Two circuit boards have to stand inside the metal shin of an electronic knee without touching metal. Please design what holds them.

Datum is the shin's centreline and the knee axis. The main board is 22 x 72 x 1 mm, upright, with its front face 13.5 mm ahead of the centreline and its lower edge 200 mm below the axis. It stands in a 38 mm bore, which widens to 39 mm from 175.5 mm below the axis downward. Its plugs are on the rear face, and 1 mm along each long edge is free for holding. It goes in from above. Metal behind it comes as far forward as 9 mm ahead of the centreline, from 202 mm below the axis upward, with a slot 17.4 mm wide through its middle.

The alarm board, 16 x 48 x 1 mm, hangs lower, in a 32 mm bore that narrows to 29 mm from 225 mm below the axis downward. Its front face is 8 mm ahead and its upper edge 201 mm below the axis; the top 7 mm may be bonded.

No load beyond walking shocks. 150 a year.

It must insulate, follow a round bore and hold thin slots, at 150 a year. Printed PA12 does all of that in one piece without tooling.

The body is a segment of a 37.8 mm circle, 74 mm long, which leaves 0.1 mm for adhesive in the 38 mm bore. That bond is 47.5 mm long; in the wider bore below it the gap is 0.6 mm. Its flat rear is 11.1 mm ahead of the centreline, 2.1 mm clear of the metal behind.

The main board slides down into slots 1.2 mm thick and 22.4 mm apart, which overlap each long edge by 1 mm. Between them the rear is open over 20 mm, so the plugs can be reached. In front, a 1.4 mm wall keeps the components off the bore. The slots widen in their top millimetre to guide the board in, and a 2 mm floor stops it. A bead of silicone keeps it from riding up, and is cut to change the board.

Below, a 16 mm wide foot goes into the smaller bore with 0.2 mm of clearance. Its top reaches 1 mm into the slot in the metal behind, with 0.7 mm free on each side. Its flat face backs the top 7 mm of the alarm board.

The part in CadQuery (millimetres):

```python
"""Board carrier. Lies in the 38 mm bore: slots for the main board, and a foot in the 32 mm bore for the alarm board."""

import math
import cadquery as cq

BOND = 0.1
PRINT_GAP = 0.2
SPIGOT_BORE = 16
TONGUE_ROOT = -202
CHASSIS_BORE = 19
BOARD_T, MAIN_BOARD, MAIN_BOARD_AT = 1, (22, 72), (-13.5, -200)
ALARM_BOARD, ALARM_BOARD_AT = (16, 48), (-8, -249)
CARRIER_WALL, CARRIER_GRIP, ALARM_SEAT = 1.4, 1, 7  # the carrier holds both boards clear of the metal

(y, z), half, alarm_half = MAIN_BOARD_AT, MAIN_BOARD[0] / 2, ALARM_BOARD[0] / 2
slot = (2 * (half + PRINT_GAP), BOARD_T + 2 * BOND)
slot_y = y + BOARD_T / 2
top = z + MAIN_BOARD[1]
foot_end = ALARM_BOARD_AT[1] + ALARM_BOARD[1] - ALARM_SEAT

# Tongue: the low segment of the chassis bore
carrier = (
    cq.Workplane("XY", origin=(0, 0, TONGUE_ROOT))
    .circle(CHASSIS_BORE - BOND)
    .extrude(top - TONGUE_ROOT)
    .intersect(
        cq.Workplane("XY", origin=(0, -20, TONGUE_ROOT))
        .box(40, 20 + y + BOARD_T + CARRIER_WALL, top - TONGUE_ROOT, centered=(True, False, False))
    )
)

# Room under the main board, and the slots that grip its edges
room = (
    cq.Workplane("XY", origin=(0, 0, z))
    .circle(CHASSIS_BORE - BOND - CARRIER_WALL)
    .extrude(MAIN_BOARD[1])
    .intersect(
        cq.Workplane("XY", origin=(0, 0, z))
        .box(2 * (half - CARRIER_GRIP), 40, MAIN_BOARD[1], centered=(True, True, False))
    )
)
slots = cq.Workplane("XY", origin=(0, slot_y, z)).rect(*slot).extrude(MAIN_BOARD[1])
carrier = carrier.cut(room.union(slots))

# Flared mouth of the slots, with sharp corners
flare = math.tan(math.radians(25))
mouth = (
    cq.Workplane("XY", origin=(0, slot_y, top - 1))
    .rect(*slot)
    .workplane(offset=1)
    .rect(slot[0] + 2 * flare, slot[1] + 2 * flare)
    .loft(ruled=True)
)
carrier = carrier.cut(mouth)

# Foot for the alarm board
foot = (
    cq.Workplane("XY", origin=(0, 0, foot_end))
    .circle(SPIGOT_BORE - PRINT_GAP)
    .extrude(z - foot_end)
    .intersect(
        cq.Workplane("XY", origin=(0, -20, foot_end))
        .box(2 * alarm_half, 20 + ALARM_BOARD_AT[0], z - foot_end, centered=(True, False, False))
    )
)
result = carrier.union(foot)
```
